Behind a 19-inch LCD panel that gives off 14 W, this part closes the lid of a rack console. Measured from the lid's centreline (x), its hinge axis (y) and its front face (z), in mm, it nests in a painted bezel channel 408.6 wide inside, whose sides have M3 screws at y 34, 90, 110 and 328, z 10 (the first two into threaded hinge arms, the others into standoffs on the panel, all 406 apart over their outer faces), lock-pin bearings at y 369, z 8.5, and vent slots 36 x 2.5, five by two, 40 and 7 apart about y 219, z 10. The panel ends at z 14 and the lid at z 21; a handle starts at y 385 and is held at x ±128 and ±190, y 380; a button bar, open at the back, fills x -103 to 136, y 2 to 23, with screws at x -93 and 126, y 12.4. A sliding latch needs guide posts at x 0, y 248 and 378. Yearly need: 2,000.

A shallow channel inside the bezel's channel makes a closed box of the lid, stiff against twisting, from two simple bent pieces. I use 1 mm DC01 steel, punched, bent and powder coated. It is 408.3 mm wide, which leaves 0.15 mm a side for paint.

The side walls come down to z 2.5. They carry clearance holes in line with the bezel's screws, so one screw clamps both walls, and the same pattern of vent slots, so that the panel's heat gets out. A notch 9.2 mm wide in each wall keeps clear of the lock pin and its bearing.

At the hinge end a tongue of the flat sheet runs on from y 23 to y 2 and closes the button bar's open back.

The latch's posts are standoffs pressed into 4.2 mm holes. The screws for bar and handle are countersunk, so the back stays flush at z 21.

The part in CadQuery (millimetres):

```python
"""Lid back."""

import cadquery as cq

THIN = 1
COAT = 0.15  # room for paint and bending where one channel goes into another
M3_CLEAR = 3.6
M3_HEAD = 5
STANDOFF_D = 4.2

LID_T = 21
GAP_X = (-137, 104)
LID_WALLS = 2 * (THIN + COAT)
LID_X = 203 + LID_WALLS
LID_FROM = 23
HEAD_FROM = 385
PANEL_FIX = (110, 328)
HINGE_FIX = (34, 90)
SIDE_Z = 10
BAR_X = (1 - GAP_X[1], -1 - GAP_X[0])
BAR_FROM = 2
BUTTON_Y = 12.4
PIN_Y = 369
PIN_Z = 8.5
BEARING_D = 6.2
POST_Y = 378
TONGUE_POST = 248
LEDGE_X = (128, 190)
LEDGE_Y = 380
LID_SCREWS = [(y, SIDE_Z) for y in HINGE_FIX]
PANEL_SCREWS = [(y, SIDE_Z) for y in PANEL_FIX]
LEDGE_SCREWS = [(s * x, LEDGE_Y) for s in (1, -1) for x in LEDGE_X]
BAR_SCREWS = [(x, BUTTON_Y) for x in (BAR_X[0] + 10, BAR_X[1] - 10)]


def block(xs, ys, zs):
    return cq.Workplane("XY", origin=(xs[0], ys[0], zs[0])).box(
        xs[1] - xs[0], ys[1] - ys[0], zs[1] - zs[0], centered=False
    )


def rounded(x, top, r):
    """Block along the lid with its two upper edges rounded."""
    return block((-x, x), (LID_FROM, HEAD_FROM), (2.5, top)).edges("|Y and >Z").fillet(r)


x = LID_X - THIN - COAT
channel = rounded(x, LID_T, 2 * THIN).cut(rounded(x - THIN, LID_T - THIN, THIN))
bar = block(BAR_X, (BAR_FROM, LID_FROM), (LID_T - THIN, LID_T))
pin_gap = block(
    (-LID_X, LID_X),
    (PIN_Y - (BEARING_D + 3) / 2, PIN_Y + (BEARING_D + 3) / 2),
    (0, PIN_Z + 4.5),
)
vents = (
    cq.Workplane("YZ")
    .center(219, SIDE_Z)
    .rarray(40, 7, 5, 2)
    .rect(36, 2.5)
    .extrude(LID_X, both=True)
)
side_screws = (
    cq.Workplane("YZ")
    .pushPoints(LID_SCREWS + PANEL_SCREWS)
    .circle(M3_CLEAR / 2)
    .extrude(LID_X, both=True)
)

back = channel.union(bar).cut(pin_gap).cut(vents).cut(side_screws)
back = (
    back.copyWorkplane(cq.Workplane("XY", origin=(0, 0, LID_T)))
    .pushPoints([(0, y) for y in (POST_Y, TONGUE_POST)])
    .hole(STANDOFF_D)
    # Countersunk holes for 3 mm thread-forming screws, head 5, into plastic.
    .pushPoints(BAR_SCREWS + LEDGE_SCREWS)
    .cskHole(M3_CLEAR, M3_HEAD, 90)
)

result = back
```
